A clear plastic pane stands before each cassette on a vehicle, to keep the wafers in their slots if it stops hard. The pane is held only along its foot, against a folded aluminium seat. Design the piece that clamps it there.

Datum: the middle of the pane's lower edge. The pane is 132 wide and 6 thick. Two M4 threads in the seat lie behind it at x ±48, 12.5 up, and the pane has 5.5 mm holes there so that it can grow with heat. In a hard stop the wafers push it away from the seat with 15 N, at 145 up.

The cassette's foot begins 46 up, and the clamp should end below it. No more than 10 mm may stand out in front of the pane. The piece shows, and is wiped with alcohol. The pane has a static-dissipative coat, which must drain through the clamp to the seat, and the seat is earthed. We use 240 a year.

Two screw heads alone would press on two small spots of the pane, over oversized holes. A bar across the full 132 mm spreads that grip along the foot.

The push tries to tip the pane outward about its lower edge, which bears on the seat. The two screws, 12.5 up, together carry 15 x 145 / 12.5 = 174 N, and the bar passes that on to the pane. Between screws 96 apart it bends the bar by 174 x 0.096 / 8 = 2.1 N m at most. A section of 25 x 4 has a modulus of 67 mm³, so the stress is about 31 MPa, far below what 6061-T6 bears.

So it is plain flat bar, 25 x 4, sawn to length, with two 4.5 mm holes on its centre line. Powder coat gives it a face that can be wiped. All over, it would insulate the pane, whose wide holes keep it off the screws. So the bar's back is masked, and in front a spot of 9 mm round each hole, a little wider than an M4 button head of 7.6. The pane's charge then drains through bare metal into the screws, and by their threads into the seat.

CAD program (build123d, mm):

```python
"""Front strip, lying flat: y runs up the pane from its lower edge, and z = 0 is the pane's front face."""

from build123d import *

CLEAR = {2.5: 2.9, 3: 3.4, 4: 4.5, 5: 5.5, 6: 6.6, 8: 9, 12: 13.5}
CENTRE = [(0, 0)]


def pair(x, y):
    return [(-x, y), (x, y)]


FRONT_GUARD = (132, 246)
STRIP = (25, 4)  # clamps a guard along its foot
FRONT_STRIP_SCREWS = pair(48, STRIP[0] / 2)


def at_z(z):
    return Plane.XY.offset(z)


def pads(plane, d, height, at=CENTRE, mode=Mode.ADD):
    """Round bosses on a plane; a negative height goes against its normal."""
    with Locations(*[plane.location * Pos(u, v, height / 2) for u, v in at]):
        Cylinder(d / 2, abs(height), mode=mode)


def holes(plane, d, depth, at=CENTRE):
    pads(plane, d, depth, at, Mode.SUBTRACT)


def block(x, y, z, mode=Mode.ADD):
    """A box between two values of x, of y and of z; one number stands for both sides of the middle."""
    spans = [v if isinstance(v, tuple) else (-v, v) for v in (x, y, z)]
    with Locations(tuple((a + b) / 2 for a, b in spans)):
        Box(*(abs(b - a) for a, b in spans), mode=mode)


long = FRONT_GUARD[0]
thick = STRIP[1]
screws = FRONT_STRIP_SCREWS

with BuildPart() as bar:
    block(long / 2, (0, STRIP[0]), (0, thick))
    holes(at_z(0), CLEAR[4], thick, screws)

result = bar.part
```
